We need the barrel of a magnetically coupled air cylinder. A piston with ring magnets runs inside, and a second magnet stack follows it outside, through your wall.

- Inside: cup seals and guide rings for a 16 bore, up to 400 mm/s, greased. The inner steel poles are 15.3 across.
- Outside: the facing poles have a bore of 17.8. Guide rings and scrapers will be made to suit your outside diameter, and need at least 0.3 between it and the poles.
- Ends: two plates with faces 328 apart. From each a 15.9 spigot reaches 7 into the barrel, with an O-ring between 2.5 and 3.9 from the face. The ring stands 16.4 across before it enters.

Working pressure is 0.7 MPa, proof 1.2 MPa, up to 60 °C. The barrel carries no payload. Quantity: 2,000 a year.

Every tenth of wall weakens the magnets' grip, and a magnetic wall would short their field. Stainless 304 at 17 x 16 answers both: the wall is 0.5, and at proof pressure it sees 1.2 x 16 / (2 x 0.5) = 19 MPa. It leaves 0.4 to the outer poles.

The bore is drawn smooth for the seals and the outside is polished for scrapers and guide rings. That leaves only sawing, facing and the mouths.

It is 327.5 long, 0.5 less than the gap between the plates, so they trap it without squeezing it. Each mouth opens to 16.6 over a length of 1.1. The 16.4 O-ring therefore enters without being cut, and ends up on the full bore beyond the taper.

The model, in CadQuery:

```python
"""Tube."""

import cadquery as cq

BORE = 16
STROKE = 250
LENGTH = 106 + STROKE
PLATE_T = 14
PLATE_X = LENGTH / 2 - PLATE_T  # inner face
TUBE_D = 17
TUBE_L = 2 * PLATE_X - 0.5
TUBE_LEAD_IN = (0.3, 1.1)  # radial, along: the mouth is 0.2 wider than the fitted O-ring

radial, along = TUBE_LEAD_IN
half = [(BORE / 2, TUBE_L / 2 - along), (BORE / 2 + radial, TUBE_L / 2), (TUBE_D / 2, TUBE_L / 2)]

result = (
    cq.Workplane("XZ")
    .polyline(half + [(r, -z) for r, z in reversed(half)])
    .close()
    .revolve(360, (0, 0, 0), (0, 1, 0))
)
```
